We need a reinforcement for the foot of an excavator-type boom, where its pivot boss passes through a 7.94 mm side plate.

- Datum: pivot axis, x toward the boom's nose, y up, on the side plate's outer face.
- Boss: 66 mm diameter, ending 7 mm above that face. It is welded in.
- Side plate's edge: 44 mm radius round the pivot. The lower edge then runs from (16, -41) to (262, 54), the upper from (-22, 38) to (196, 165).
- A round boss, 52 mm diameter, stands on the same face at (204, 107).
- Load: 81 kN at the pivot, half to each side of the boom, in changing directions.
- Ten a year, indoors.

Half of 81 kN on a 66 mm boss in 7.94 mm plate is 77 MPa of bearing. A 4.76 mm plate welded on brings the thickness to 12.7 mm and the bearing to 48 MPa. It also leaves 2.2 mm of boss standing proud, which is too little for a fillet alone. The boss has air round it, so the weld carries the load before the plates bear. A fillet with 2.2 mm legs has a 1.6 mm throat, and over the 207 mm round the boss 40.5 kN makes 122 MPa, in changing directions. So the hole has a 4 mm x 45° bevel on the edge that faces out: the throat is at least 4 mm and the stress 49 MPa. The plates are laser-cut alike from S355. The bevel is then milled, on one face for one side of the boom and on the opposite face for the other side; the model shows the first.

Round the pivot the outline has a 41 mm radius, 3 mm inside the side plate's edge, so a fillet weld has a step to lie on. From there it widens into two prongs, which carry the load gradually into the side instead of ending in one straight weld across it. The prongs reach to about 267 and 179 mm along the boom, and their tips lie about 10 mm or more inside the side's edges.

The notch between them goes round the 52 mm boss, with 20 mm to spare below it and 9 mm above. That is room for a 4 mm fillet on this edge and another round the boss. The centre of the upper prong's tip is at (174, 134); at (196, 144) the prong would reach further but leave only 2 mm, too little for either fillet. The pivot hole is 66.4 mm, 0.2 mm clear all round.

CAD program (FreeCAD, mm):

```python
"""Foot doubler."""

from math import asin, atan2, cos, dist, sin, tau

import FreeCAD as App
import Part
from FreeCAD import Vector

T5 = 4.76
WELD_GAP = 0.2
BOSS_BEVEL = 4  # at 45°, for the boss's weld, on the face that looks out; the boom's other side has it on the opposite face
FOOT_BOSS_D = 66
FOOT_DOUBLER = [(0, 0, 41), (262, 70, 5), (140, 62, -20), (174, 134, 5)]


def tangent(a, b):
    """The line from circle a to circle b: its two ends and its heading."""
    heading = atan2(b[1] - a[1], b[0] - a[0]) - asin((b[2] - a[2]) / dist(a[:2], b[:2]))
    return on_circle(a, heading), on_circle(b, heading), heading


def on_circle(circle, heading):
    return Vector(circle[0] + circle[2] * sin(heading), circle[1] - circle[2] * cos(heading), 0)


def turn_at(circle, before, after):
    return (after - before) % tau if circle[2] > 0 else -((before - after) % tau)


def run_edges(circles):
    following = circles[1:] + circles[:1]
    lines = [tangent(a, b) for a, b in zip(circles, following)]
    found = []
    for circle, (start, p, before), (q, _, after) in zip(following, lines, lines[1:] + lines[:1]):
        found.append(Part.LineSegment(start, p).toShape())
        if p.distanceToPoint(q) > 1e-6:
            middle = on_circle(circle, before + turn_at(circle, before, after) / 2)
            found.append(Part.Arc(p, middle, q).toShape())
    return found


def outline(circles):
    return Part.Face(Part.Wire(run_edges(circles)))


shape = outline(FOOT_DOUBLER)
thick = T5
seat = FOOT_BOSS_D + 2 * WELD_GAP

part = shape.extrude(Vector(0, 0, thick))
part = part.cut(Part.makeCylinder(seat / 2, thick))
part = part.cut(Part.makeCone(seat / 2, seat / 2 + BOSS_BEVEL, BOSS_BEVEL, Vector(0, 0, thick - BOSS_BEVEL)))

result = part
Part.show(result)
```
